The keypad of a bench filling machine needs a coloured face that frames its display and four keys. It is stuck over a thin clear film, which seals the front panel and through which the keys are pressed.

Positions are from the display's centre, x right and y up, in mm:
- Display: 75 × 18 must stay visible. The panel opening behind it is 81.5 × 24.5.
- Keys: 13 mm round caps at x −30, −10, 10 and 30, y −24, in 14.5 mm panel holes. The finger must press the film directly.
- Free flat panel: 110 to the left, 60 to the right, 35 up, 90 down.
- Oily fingers and daily wiping.
- 300 a year, with no money for cutting dies.

Adhesive-backed polyester (PET), 0.25 mm thick, stands up to oil and wiping. A laser cuts it straight from the sheet, so no die is needed.

The outline is 123 × 70 mm. To the right of the display opening and above it, 6.75 mm of overlay remains beyond the panel's cut-out, and there is more on the other two sides, so the edge is always backed by metal. Corners of 4 mm radius are harder to lift than sharp ones.

The display shows through a 75 × 18 mm opening. Over each key is a 14 mm hole, 0.5 mm a side larger than the cap. The finger therefore meets the thin film and doesn't have to bend the thicker overlay.

CAD program (FreeCAD, mm):

```python
"""Overlay.

The origin is the middle of the outline, on the back face: 14 mm left of the display's centre and 16 mm below it.
OVERLAY_AT, WINDOW_AT and KEY_Z are measured on the machine: x from its middle, height from the bench.
"""

import FreeCAD as App
import Part
from FreeCAD import Vector

OVERLAY_AT, OVERLAY_SIZE, OVERLAY_R = (29, 209), (123, 70), 4
OVERLAY_T = 0.25
WINDOW_AT = (43, 225)
WINDOW_SIZE = (75, 18)
KEY_Z, KEY_PITCH, KEY_D = 201, 20, 13

window_x = WINDOW_AT[0] - OVERLAY_AT[0]
window_y = WINDOW_AT[1] - OVERLAY_AT[1]
key_y = KEY_Z - OVERLAY_AT[1]


def rounded_plate(size, radius, x=0, y=0):
    length, width = size
    plate = Part.makeBox(length, width, OVERLAY_T, Vector(x - length / 2, y - width / 2, 0))
    corners = [e for e in plate.Edges if abs(e.tangentAt(e.FirstParameter).z) > 0.9]
    return plate.makeFillet(radius, corners)


window = rounded_plate(WINDOW_SIZE, 1, window_x, window_y)

keys = [
    Part.makeCylinder(
        KEY_D / 2 + 0.5,  # the finger meets the membrane here
        OVERLAY_T,
        Vector(window_x + (i - 1.5) * KEY_PITCH, key_y, 0),
    )
    for i in range(4)
]

result = rounded_plate(OVERLAY_SIZE, OVERLAY_R).cut([window] + keys)
Part.show(result)
```
